In a square cell for measuring liquids by light, this window stands between two larger windows and holds them apart. Distances are from the cell's upright axis, and heights from the top of its floor.

- The larger windows' inner faces lie against this part's long edges. They must end up 10 mm apart within 0.01 mm, because that gap is the light path and nothing else sets it.
- This part's inner face is 5 mm from the axis. Its outer face ends flush with the larger windows' edges, 6.25 mm from the axis.
- It stands on the flat floor and ends level with the larger windows, 43.75 mm up. Fingers grip near the top.
- The joints must be liquid-tight at 3 bar, trap no sample, and survive acetone and 121 °C.
- It passes light from 200 to 1,000 nm and doesn't glow.
- Each cell has two, so 40,000 are needed a year.

Here the width is the measurement, so I put the accuracy there. The plate is 10 mm wide, and each long edge is held within 0.005 mm, which keeps the path within 0.01 mm. Any glue line would add its own thickness to the path and would meet acetone. I therefore bond the bare edges to the larger windows by heat, and they must be polished flat within 0.2 µm.

The material is synthetic quartz glass of far-UV grade, which passes 200 nm, doesn't glow and takes the furnace. Quartz glass melted from natural crystal would glow under ultraviolet light. The neighbours fix the other sizes at 43.75 mm long and 1.25 mm thick.

The long edges stay square and sharp, as a bevel would cut into the joint and leave a crevice that holds old sample. The only bevel is 0.1 mm on the outer edge of the rim, where fingers go.

Plates are diced from sheet and polished on both faces. Their long edges are then ground and polished in waxed stacks, so that neighbours come out alike and can be used as a pair. The foot is bonded to the floor by heat too, so once the four windows are joined, their feet are ground and polished together as one face, flat within 0.2 µm.

The model, in FreeCAD:

```python
"""Narrow window. Its width is the light path. The fused edges stay square, so that the seams leave no crevice.

Drawn lying on its outer face, z = 0, with x and y measured from the plate's middle.
In the cell, +y points up to the rim and +z points to the cell's axis.
"""

import FreeCAD as App
import Part
from FreeCAD import Vector

PATH = 10                 # light path, both ways
WALL = 1.25               # windows and base
HEIGHT = 45
RIM_BEVEL = 0.1           # breaks the rim's outer edge, where fingers hold the cell
DEPTH = HEIGHT - WALL     # the windows stand on the base, the narrow pair between the wide pair

window = Part.makeBox(PATH, DEPTH, WALL, Vector(-PATH / 2, -DEPTH / 2, 0))
rim = [e for e in window.Edges
       if abs(e.CenterOfMass.y - DEPTH / 2) < 1e-6 and abs(e.CenterOfMass.z) < 1e-6]
window = window.makeChamfer(RIM_BEVEL, rim)

result = window
Part.show(result)
```
